- Job: the hollow motor shaft of a robot's base or shoulder joint. It joins motor, brake and reducer input.
- Positions in mm from the shaft's front end:
  - lip seal for a 35 mm shaft, 0 to 4
  - wave generator, bore 39, 5 to 21
  - lip seal for a 40 mm shaft, 46.5 to 53.5
  - ball bearings 40 x 52 x 7, 56.5 to 63.5 and 109 to 116
  - magnet ring, bore 80, 70 to 99
  - brake hub, bore 39, 116 to 129, with two flats 36.4 apart from 123 to 127.5 only
  - M36 x 0.75 lock nut, 129 to 132
  - encoder ring, bore 35 with two flats 34.4 apart, on a 0.5 mm shim from 132
- A slower ring turns behind the shaft, from 137.
- A tube 27 mm across passes through the middle.
- Torque up to 10 N m; about 3350 rpm.
- Grease at the front, dry at the rear.
- 1000 a year.

The seals decide the material. At 3350 rpm the 40 mm seat runs under its lip at 7 m/s, so it must be hard and smooth. I take 42CrMo4, turned, hardened under the seals and ground. Strength is no issue: 10 N m on the 39 mm seat with its 29 mm bore gives about 1.2 MPa.

The bore of 29 leaves 1 mm all round the tube. The seats step down from the magnet ring toward both ends, so every metal part slides freely over the seats before its own. The front bearing passes the 39.05 mm press seat of the wave generator, and then the lip seal's seat, which is ground to 39.95 mm from 21 to 55 mm. If that seat had the same diameter as the bearing's own, 40.01 mm, the press of about 0.01 mm over 35 mm of length could score it lengthwise, and grease would creep along the scores into the motor. At 39.95 mm the bearing slides over it, and the lip still seals. A taper of 0.5 mm then leads the bearing onto its own seat.

An 84 mm collar stops the magnet ring, whose seat is 0.06 mm under its bore for adhesive. Shoulders of 43 mm stop both bearings. Two pairs of flats key the brake hub and the encoder ring. The shaft ends at 136, 1 mm short of the slower ring.

CAD program (OpenSCAD, mm):

```openscad
// Large rotor shaft. Its front end lies at z = 12, and its rear toward +z.

$fn = 180;
eps = 0.01;

EDGE = 0.4;  // lead-in on every turned edge
SLIP = 0.04;  // off the diameter of a pilot, in its H7 bore
BEARING_FIT = 0.01;  // k5
SEAL_SEAT_PLAY = 0.05;  // off the diameter of the lip seal's seat, so that the front bearing slides over it
BOND = 0.06;  // room for adhesive, on the diameter

BEARING_WIDTH = 7;
NOSE_SEAL_WIDTH = 4;
NUT_PITCH = 0.75;
NUT_HEIGHT = 3;
// encoder rings: hub, disc, depth of the flats that key them, and air to what they pass
RING_NECK = 2.5;
RING_WEB = 2;
RING_FLAT = 0.3;
RING_ROOM = 1;
// the middle ones of the graded shims
MOTOR_SHIM = 0.5;
OUTPUT_SHIM = 1;

flange = 14;
spline_width = 19;
ring_width = 34;
hat = 4;
carrier = 4;
stack = 27;
winding = 6.5;
rotor = 80;
journal = 40;
nose = 35;
shaft_bore = 29;
nut = 36;
hub_flats = 5;
press = 0.05;
brake_length = 18;

// z runs along the joint's axis, from the output's mating face to the cap
z_pilot = flange + 2;
z_nose = z_pilot - NOSE_SEAL_WIDTH;
z_ring = flange + spline_width;
z_hat = z_ring + 0.5 + ring_width;
z_carrier = z_hat + hat;
z_cup = z_carrier + carrier;
z_stack = z_cup + 1 + winding;
z_wall = z_stack + stack + winding + 1;
z_rear_bearing = z_wall + 3.5;
z_brake = z_rear_bearing + BEARING_WIDTH;
z_encoder = z_brake + brake_length + RING_ROOM;
z_motor_shim = z_encoder - RING_NECK - MOTOR_SHIM;
z_nut = z_motor_shim - NUT_HEIGHT;
z_relief = z_nut - 2 * NUT_PITCH;
z_output_ring = z_encoder + RING_WEB + RING_ROOM;
z_output_shim = z_output_ring - OUTPUT_SHIM;
z_shaft_end = z_output_shim - RING_ROOM;
flats = nut + 0.4;
motor_seat = nut - 1;

// One corner of a counterclockwise outline. A point's third number is the blend radius
// of a square corner; square outside corners without one get a chamfer of edge.
function corner(last, point, next, edge) =
    let (
        here = [point[0], point[1]],
        before = [last[0], last[1]] - here,
        after = [next[0], next[1]] - here,
        a = before / norm(before),
        b = after / norm(after),
        run = min(edge, 0.4 * norm(before), 0.4 * norm(after))
    )
    len(point) == 3
        ? (point[2] > 0
            ? [for (t = [0:7.5:90]) here + point[2] * ((1 - sin(t)) * a + (1 - cos(t)) * b)]
            : [here])
        : abs(a * b) < 0.05 && cross(b, a) > 0
            ? [here + a * run, here + b * run]
            : [here];

// The half section of a round piece, from [radius, z] points.
module outline(points, edge = EDGE) {
    n = len(points);
    polygon([for (k = [0:n - 1])
        each corner(points[(k + n - 1) % n], points[k], points[(k + 1) % n], edge)]);
}

// Two flats on a shaft, open toward the rear.
module cut_flats(across, z0, z1) {
    for (angle = [90, 270])
        rotate(angle)
            translate([across / 2, -across / 2, z0])
                cube([3, across, z1 - z0 + eps]);
}

// Seats from the front: nose seal, wave generator, seal and bearing, magnet ring,
// rear bearing, brake hub, lock nut and encoder ring.
module rotor_shaft_profile() {
    nose_r = nose / 2;
    pressed = (journal - 1 + press) / 2;
    journal_r = (journal + BEARING_FIT) / 2;
    hub = (journal - 1 - SLIP) / 2;
    step = journal / 2 + 1.5;
    magnets = (rotor - BOND) / 2;
    relief = nut / 2 - 0.5;
    keyed = (motor_seat - SLIP) / 2;
    start = flange + 3;
    z_rotor = z_stack - 1;
    thread_end = z_motor_shim - 0.2;
    sealed = (journal - SEAL_SEAT_PLAY) / 2;
    seal_end = z_cup - BEARING_WIDTH - 1.5;  // a short taper then leads up to the bearing's seat

    outline([
        [shaft_bore / 2, z_nose],
        [nose_r, z_nose],
        [nose_r, start, 0.6],
        [pressed, start],
        [pressed, z_ring],
        [sealed, z_ring],
        [sealed, seal_end],
        [journal_r, seal_end + 0.5],
        [journal_r, z_cup],
        [step, z_cup],
        [step, z_rotor - 2, 1],
        [rotor / 2 + 2, z_rotor - 2],
        [rotor / 2 + 2, z_rotor],
        [magnets, z_rotor, 0.5],
        [magnets, z_rotor + stack + 2],
        [step, z_rotor + stack + 2, 1],
        [step, z_rear_bearing],
        [journal_r, z_rear_bearing],
        [journal_r, z_brake - 0.3],
        [hub, z_brake - 0.3],
        [hub, z_relief],
        [relief, z_relief],
        [relief, z_nut],
        [nut / 2, z_nut, 0],
        [nut / 2, thread_end],
        [keyed, thread_end],
        [keyed, z_shaft_end],
        [shaft_bore / 2, z_shaft_end]
    ]);
}

difference() {
    rotate_extrude() rotor_shaft_profile();
    cut_flats(flats, z_relief - hub_flats, z_relief);
    cut_flats(motor_seat - 2 * RING_FLAT, z_motor_shim, z_shaft_end);
}
```
